Turning this screw raises and lowers the arm of a heat press, and holds it down while it presses. All heights are from the seat where the screw bears on a washer; down is negative.

- The stack under the seat: washer 2.5 mm, arm cap 5 mm with a 13 mm hole, needle bearing 4 mm with a 12.1 mm bore. The bearing must be held from below, with 0.6 mm of play in all.
- A fixed nut, M12 x 1.75, has 16 mm of thread. That thread lies from -17.5 to -33.5 at the lowest setting and from -107 to -123 at the highest.
- An 18 mm stop washer with a M6 x 12 screw is fitted to the lower end after the screw has passed through the nut.
- A plastic hand knob is moulded on above the seat; its top lies at about +38.
- Load: 2,500 N of tension.
- 20,000 a year.

The nut's positions set the length. The thread must serve from -17.5 to -123, so the shank is 123 mm long and threaded over its lower 107 mm, up to -16. The plain part above carries the stack. A groove at -12.1, 10 mm across, takes an E-clip (DIN 6799) that holds the bearing with 0.6 mm of play.

The head is 20 mm across, which bears on the washer, and 35.5 mm tall, so that it reaches well up into the knob. A smooth cylinder would hold the plastic by its shrinkage alone: a hard turn could spin the knob and a pull could lift it off. So the head has a rolled straight knurl from +10 to +33, with 60 teeth 0.5 mm deep and 20.5 mm across their crests, and a turned ring groove through its middle, 3 mm wide and 18 mm across. A hard turn of 10 N·m is 1,000 N at the teeth, or 1.7 MPa on their 600 mm²; a pull of 500 N is 11 MPa on the 44 mm² of the ring groove's wall. The plastic bears both easily. The screw is cold formed from 16 mm 23MnB4 wire: the shank is extruded down in closed dies, and the head is upset from 55 mm of the wire, 3.5 diameters. Wire of the shank's own 12 mm would buckle, as the head would take 99 mm of it, over 8 diameters. The thread is rolled. All this wastes little material at this volume. Black oxide protects it.

Tension is mild: 2,500 N on the groove's 78.5 mm² is 32 MPa. The lower end has a M6 thread 14 mm deep for the stop washer's screw. Near the nut's top at the highest setting, the drilled core leaves about 65 mm², or 39 MPa.

CAD program (CadQuery, mm):

```python
"""Height screw."""

import cadquery as cq

TAP_DRILL = {4: 3.3, 5: 4.2, 6: 5, 8: 6.8}
CAP_FLOOR = 5
SCREW_D = 12
SCREW_L = 123
SCREW_HEAD = (20, 35.5)
KNURL_Z, KNURL_D, KNURL_DEPTH, KNURL_TEETH = (10, 33), 20.5, 0.5, 60
KNURL_RING = (18, 3)  # diameter, width
WASHER_T, CLIP_T, GROOVE_D, END_PLAY = 2.5, 1.2, 10, 0.6
THRUST_H = 4
GROOVE_TOP = WASHER_T + CAP_FLOOR + THRUST_H + END_PLAY
TIP_TAP = 14

screw = (
    cq.Workplane("XY")
    .circle(SCREW_HEAD[0] / 2)
    .extrude(SCREW_HEAD[1])
    .faces("<Z")
    .workplane()
    .circle(SCREW_D / 2)
    .extrude(SCREW_L)
)

# for the E-clip DIN 6799 10
groove = (
    cq.Workplane("XY")
    .workplane(offset=-GROOVE_TOP)
    .circle(SCREW_D)
    .circle(GROOVE_D / 2)
    .extrude(-CLIP_T - 0.05)
)
screw = screw.cut(groove)

# a straight knurl keeps the moulded knob from spinning; its crests rise as the valleys are rolled in
knurl = (
    cq.Workplane("XY")
    .workplane(offset=KNURL_Z[0])
    .circle(KNURL_D / 2)
    .extrude(KNURL_Z[1] - KNURL_Z[0])
)
valleys = (
    cq.Workplane("XY")
    .workplane(offset=KNURL_Z[0])
    .polarArray(KNURL_D / 2, 0, 360, KNURL_TEETH)
    .polygon(4, 2 * KNURL_DEPTH)
    .extrude(KNURL_Z[1] - KNURL_Z[0])
)

# a ring groove keeps the knob from lifting off
ring = (
    cq.Workplane("XY")
    .workplane(offset=(KNURL_Z[0] + KNURL_Z[1] - KNURL_RING[1]) / 2)
    .circle(KNURL_D)
    .circle(KNURL_RING[0] / 2)
    .extrude(KNURL_RING[1])
)
screw = screw.union(knurl).cut(valleys).cut(ring)

screw = (
    screw.faces("<Z")
    .workplane(centerOption="CenterOfBoundBox")
    .hole(6, TIP_TAP)
    .faces("<Z")
    .workplane(centerOption="CenterOfBoundBox")
    .hole(TAP_DRILL[6], TIP_TAP + 3)
)

result = screw
```
